The miller turns this wheel to set the gap between two millstones, by feel and with the mill running.

- It sits on the stem of an M24 x 3 screw. From the screw's shoulder the stem is 14 mm across and 45 mm long, with a 5 mm cross hole 11 mm out.
- One turn moves the stone 3 mm. The hand must feel steps of 0.3 mm or less.
- Torque up to 10 N·m, both ways.
- A lock lever turns on the screw behind the shoulder and can back up to it. Its handle sweeps a circle of 88 mm radius, and fingers need room between it and the rim.
- Farm shed, dusty hands, no gloves assumed.
- Make 150 a year.

Steps of 0.3 mm on a 3 mm pitch need at least ten marks round the rim. Twelve lobes give 0.25 mm each, and they are also the grip.

At 106 mm across, 10 N·m takes about 190 N at the rim. That is a firm pull, needed only at full thrust with worn stones.

The hub runs back to the screw's shoulder, which leaves 27 mm behind the rim for fingers. It tapers from 32 to 30 mm, so 8 mm of iron stays round the stem. A 5 mm hole through hub and stem takes a cross pin: 10 N·m across a 14 mm stem puts about 700 N on each of its two shear faces.

Grey iron, sand cast, suits this shape. The lobes have 5 degrees of draft both ways from the middle and rounded edges. The bore is reamed to 14 mm and kept free of paint.

The part in CadQuery (millimetres):

```python
"""Handwheel. z = 0 is the middle of the rim's thickness; z runs out along the stem, from the screw's shoulder at z = -36."""

from math import hypot, radians, tan
import cadquery as cq

DRAFT = 1.5
STEM_D = 14
STEM_L = 45
PIN_Z = 11
PIN_D = 5
WHEEL_D, WHEEL_T, WHEEL_LOBES = 106, 18, 12
WHEEL_HUB = STEM_L - WHEEL_T / 2
HUB_D = 32


def turned(*outline):
    """A solid of revolution about z, from (radius, z) corners."""
    return cq.Workplane("XZ").polyline(outline).close().revolve(360, (0, 0, 0), (0, 1, 0))


def lobed(d, thick, lobes, lobe_r):
    root_r = d / 2 - lobe_r * 0.7
    outline = (
        cq.Sketch()
        .circle(root_r)
        .parray(d / 2 - lobe_r, 0, 360, lobes)
        .circle(lobe_r)
        .reset()
        .clean()
        .vertices()
        .filter(lambda v: abs(hypot(v.X, v.Y) - root_r) < 0.01)
        .fillet(3)
        .reset()
    )
    return (
        cq.Workplane("XY")
        .placeSketch(outline)
        .extrude(thick / 2, taper=5)
        .faces(">Z")
        .edges()
        .fillet(3)
        .mirror("XY", union=True)
    )


def handwheel_casting():
    face = WHEEL_T / 2
    dish = turned((21, face), (24, face - 5), (35, face - 5), (41, face))
    tip_r = HUB_D / 2 - WHEEL_HUB * tan(radians(DRAFT))
    hub = (
        turned((0, 0), (HUB_D / 2, 0), (tip_r, -WHEEL_HUB), (0, -WHEEL_HUB))
        .faces("<Z")
        .edges()
        .fillet(2)
    )
    wheel = lobed(WHEEL_D, WHEEL_T, WHEEL_LOBES, 9).cut(dish).union(hub)
    # the rims of the dish and the root of the hub
    return (
        wheel.edges("%CIRCLE")
        .filter(lambda e: e.IsClosed() and abs(e.Center().z) < face + 0.1)
        .fillet(3)
    )


stem_bore = cq.Workplane("XY").circle(STEM_D / 2).extrude(STEM_L, both=True)
pin_hole = (
    cq.Workplane("YZ", origin=(0, 0, PIN_Z - WHEEL_HUB))
    .circle(PIN_D / 2)
    .extrude(HUB_D / 2, both=True)
)

result = handwheel_casting().cut(stem_bore).cut(pin_hole)
```
